- Seals a lift-off hatch on the flat deck of an outdoor robot against dust and strong water jets (IP66).
- The deck opening is 191 x 228.5 mm with 8 mm corner radii. Its centre is the datum, x along the 191 mm side.
- Four stops, 12 mm across, hold the closed hatch 2 mm above the deck. They stand at x = -81, y = ±131 and at x = 114, y = ±115.5. The seal must pass inside them.
- The hatch is held only by hand-tightened screws at those stops, and is opened at every battery change.
- Both faces are flat and painted.
- Quantity: 300 a year.

Hand screws at four points can't squeeze solid rubber evenly round some 880 mm of seam. Closed-cell sponge yields under a light load, and water can't soak through it.

The stops set the gap at 2 mm, so a 3 mm sheet is squeezed by a third however hard the screws are turned.

The inner edge follows the opening, 191 x 228.5 mm. A band 10 mm wide brings the outside to 211 x 248.5 mm. That passes the stops at x = 114 by 2.5 mm, and those at y = ±131 by 0.75 mm, so the band can't be much wider.

It is cut as one closed frame on a steel-rule die, so there is no joint to leak. Glued to the hatch, it lifts away with it and leaves the deck clear for the packs.

The model, in CadQuery:

```python
"""Battery gasket. Closed-cell sponge; the centre of the opening, the brief's datum, lies here at x = -69, y = 0"""

import cadquery as cq

PACK = (62, 112, 127)
PACK_GAP = 0.5
PACKS_X = -69
OPENING_PLAY = 2
SPONGE_W = 10
SPONGE_T = 3


def round_packs(out, radius):
    """The outline that lies so far outside the six packs."""
    length = 3 * PACK[0] + 2 * PACK_GAP + 2 * out
    width = 2 * PACK[1] + PACK_GAP + 2 * out
    return cq.Sketch().rect(length, width).vertices().fillet(radius).reset()


plane = cq.Workplane("XY", origin=(PACKS_X, 0, 0))
opening = plane.placeSketch(round_packs(OPENING_PLAY, 8)).extrude(SPONGE_T)
gasket = (
    cq.Workplane("XY", origin=(PACKS_X, 0, 0))
    .placeSketch(round_packs(OPENING_PLAY + SPONGE_W, 6))
    .extrude(SPONGE_T)
    .cut(opening)
)

result = gasket
```
